Two folding blades of a 584 mm drone propeller are carried by this part, which sits on the motor's flat top. That face has M3 threads at (±6, ±13.2) mm from the axis and a round shaft head, 13.96 mm across and 2 mm high. The blades turn on steel pins 42 mm apart, with seats of 8.03 mm and heads 10.6 mm across and 1.1 mm thick at the lower end; a cap rests on the pins' shoulders 17.1 mm above the motor. Each blade root is 22 mm wide and 10 mm thick, has a 0.5 mm washer on either side, swells a little when damp, and must fold 90° both ways. A rubber ring of 8 mm bore and 2 mm cord gives it some drag. At 6,200 rpm each blade pulls 2.1 kN, of which the cap takes rather more than half; thrust is 118 N. Build 1,200 a year.

About 0.95 kN of each blade's pull reaches this part through a pin seat 3.0 mm long, its lead-in left out: 950 / (8 x 3.0) = 40 MPa, which 6061 carries easily. The pins' seats and the bore for the shaft head are milled in one set-up, because any offset between them would unbalance the propeller.

The arm under the blades is 20 mm wide and 5.7 mm high. With two washers and the 10 mm root, that leaves 0.4 mm below the cap for swelling. A groove of 14 mm, 1.2 mm deep, holds the rubber ring round each pin and squeezes it by a fifth. The pins go in from below, and their heads lie in 1.2 mm recesses, so the motor's face keeps them in.

A block rises between the blades to the cap's height. Its side faces stand 10 mm from the axis, just where a folded root comes to lie, and so stop the fold. A 2.5 mm flange spreads sideways to the four screws, outside the blades' arm.

CAD program (CadQuery, mm):

```python
"""Hub base."""

import cadquery as cq

CLEAR_M3 = 3.2
SMALL_LEAD_IN = 0.3
SHAFT_HEAD = (14, 2)
BLADE_PIVOT_R = 21
ROOT_D = 22
EYE_T = 10
EYE_D = 8
WASHER_T = 0.5
PIN_FLANGE = (11, 1.2)
END_PLAY = 0.4
FRICTION_GROOVE = (14, 1.2)
HUB_W = 20
HUB_FLANGE = 2.5
HUB_ARM = 5.7
HUB_BLOCK_W = 18
HUB_H = HUB_ARM + END_PLAY + 2 * WASHER_T + EYE_T
HUB_SCREWS = [(x, y) for x in (-6, 6) for y in (-13.2, 13.2)]

stop = BLADE_PIVOT_R - ROOT_D / 2  # a folded blade lies against this face
pivots = [(-BLADE_PIVOT_R, 0), (BLADE_PIVOT_R, 0)]

plate = (
    cq.Workplane("XY")
    .rect(2 * stop, 2 * HUB_SCREWS[-1][1] + 9)
    .extrude(HUB_FLANGE)
    .edges("|Z")
    .fillet(4)
)
flange = (
    cq.Workplane("XY")
    .slot2D(2 * BLADE_PIVOT_R + HUB_W, HUB_W)
    .extrude(HUB_FLANGE)
    .union(plate)
    .edges("|Z")
    .edges(cq.selectors.BoxSelector((-stop - 1, -HUB_W / 2 - 1, -1), (stop + 1, HUB_W / 2 + 1, HUB_FLANGE + 1)))
    .fillet(3.2)
)
arms = cq.Workplane("XY").slot2D(2 * BLADE_PIVOT_R + HUB_W, HUB_W).extrude(HUB_ARM)
block = (
    cq.Workplane("XY")
    .rect(2 * stop, HUB_BLOCK_W)
    .extrude(HUB_H)
    .cut(cq.Workplane("XY").pushPoints(pivots).circle(ROOT_D / 2 + 0.5).extrude(HUB_H))
)
grooves = (
    cq.Workplane("XY")
    .workplane(offset=HUB_ARM)
    .pushPoints(pivots)
    .circle(FRICTION_GROOVE[0] / 2)
    .extrude(-FRICTION_GROOVE[1])
)

hub = (
    flange.union(arms)
    .union(block)
    .cut(grooves)
    .faces("<Z")
    .workplane(origin=(0, 0, 0))
    .hole(SHAFT_HEAD[0])
    .faces("<Z")
    .workplane(origin=(0, 0, 0))
    .pushPoints(pivots)
    .cboreHole(EYE_D, *PIN_FLANGE)
    .faces("<Z")
    .workplane(origin=(0, 0, 0))
    .pushPoints(HUB_SCREWS)
    .hole(CLEAR_M3)
)

# lead-ins of the shaft hole and of the two eyes
hub = hub.edges(
    cq.selectors.BoxSelector((-8, -8, -0.5), (8, 8, 0.5), boundingbox=True)
).chamfer(SMALL_LEAD_IN)
hub = hub.edges(
    cq.selectors.BoxSelector(
        (-BLADE_PIVOT_R - 5, -5, PIN_FLANGE[1] - 0.2),
        (BLADE_PIVOT_R + 5, 5, PIN_FLANGE[1] + 0.2),
        boundingbox=True,
    )
).chamfer(SMALL_LEAD_IN)

result = hub
```
